- Closes the foot of a bench instrument below its door and carries the mains switch.
- Datum: x from mid-width, y rearward from the door's foremost point, z from the bench.
- Floor pan: z 15 to 16.5, edges at x ±154 and y 14. Thread-forming 4.2 mm screws come up through it at (±70, 26) and (±100, 76), 11.5 above its top.
- Body sides at x ±160; front frame's face at y 90. The door swings above z 52, and the screw heads under it above z 50.3.
- The lower hinge bracket fills x -156.5 to -121.5, y 70 to 90, z 28 to 50.
- Snap-in rocker, 230 V and 5.7 A: cut-out 30 x 14 centred at x -118, z 32, in the front. Its barbs grip a panel up to 2.8 thick.
- Indoor use; a finger presses the switch with up to 20 N.
- 500 a year.

It holds a mains switch, so the plastic must be flame-rated: PC-ABS V0. One moulding gives front, sides, top and screw bosses together.

The walls are 2.5 mm, which the rocker's barbs can grip, with 1° of draft. The front stands at y 8, which leaves 3.5 mm between its inner face and the pan. The top is at z 49, 3 mm under the door and 1.3 mm under its screw heads.

Four bosses hang from the top and stand on the pan, so tightening the screws presses on the bosses and does not pull the top down. They are 8.4 mm across at the root and taper by 0.5°, with tapered holes for the thread-forming screws.

The top is notched at the left rear, where the hinge bracket rises through it. The rocker's window faces forward, across the mould's opening direction, and needs the tool's one slide.

CAD program (CadQuery, mm):

```python
"""Plinth."""

import math
import cadquery as cq

HALF = 160  # half the body's width
FLOOR = 15  # underside of the pan, on its feet
FRONT = 90
SHEET = 1.5
PAN_TOP = FLOOR + SHEET
WALL, DRAFT = 2.5, 1  # mouldings
PLINTH_FRONT, PLINTH_TOP = 8, 49
PLINTH_SCREWS = [(-70, 26), (70, 26), (-100, 76), (100, 76)]
ROCKER_AT, ROCKER_HOLE = (-118, 32), (30, 14)
HINGE = (-152, 77)
HINGE_MID = -139
HINGE_HALF = 17.5
Z = cq.Vector(0, 0, 1)


def tan(angle):
    return math.tan(math.radians(angle))


def around(mid, size):
    return mid - size / 2, mid + size / 2


def block(x, y, z):
    return (
        cq.Workplane("XY")
        .box(x[1] - x[0], y[1] - y[0], z[1] - z[0])
        .translate((sum(x) / 2, sum(y) / 2, sum(z) / 2))
    )


def cones(points, z, way, d, height, draft=DRAFT):
    """Drafted bosses or pockets, d across at the root."""
    cone = cq.Solid.makeCone(d / 2, d / 2 - height * tan(draft), height, cq.Vector(0, 0, 0), way)
    return (
        cq.Workplane("XY", origin=(0, 0, z))
        .pushPoints(points)
        .eachpoint(lambda loc: cone.moved(loc))
    )


def plinth_body(wall=0):
    """The plinth's outside, or with a wall the room in it."""
    side, front, r = HALF - wall, PLINTH_FRONT + wall, 5 - wall
    body = (
        cq.Workplane("XY", origin=(0, 0, FLOOR))
        .moveTo(-side, FRONT + 10)
        .lineTo(-side, front + r)
        .tangentArcPoint((r, -r))
        .lineTo(side - r, front)
        .tangentArcPoint((r, r))
        .lineTo(side, FRONT + 10)
        .close()
        .extrude(PLINTH_TOP - wall - FLOOR, taper=DRAFT)
    )
    if not wall:
        body = body.faces(">Z").edges().fillet(2)
    return body


def plinth_back():
    """All that lies behind the plinth's drafted back."""
    low, high = FLOOR - 1, PLINTH_TOP + 1
    back = FRONT - 0.8
    return (
        cq.Workplane("YZ")
        .polyline([(back + (high - low) * tan(DRAFT), low), (200, low), (200, high), (back, high)])
        .close()
        .extrude(200, both=True)
    )


def plinth_window():
    """Snap-in cut-out of the mains rocker."""
    return block(
        around(ROCKER_AT[0], ROCKER_HOLE[0]),
        (PLINTH_FRONT - 40, PLINTH_FRONT + 4),
        around(ROCKER_AT[1], ROCKER_HOLE[1]),
    )


result = (
    plinth_body()
    .cut(plinth_body(WALL))
    .cut(plinth_back())
    .cut(block((-HALF, HINGE_MID + HINGE_HALF + 2), (HINGE[1] - 9, FRONT), (PLINTH_TOP - WALL - 1, PLINTH_TOP)))
    .union(cones(PLINTH_SCREWS, PLINTH_TOP - WALL, -Z, 8.4, PLINTH_TOP - WALL - PAN_TOP, 0.5))
    .cut(cones(PLINTH_SCREWS, PAN_TOP, Z, 3.45, 28, 0.5))
    .cut(plinth_window())
)
```
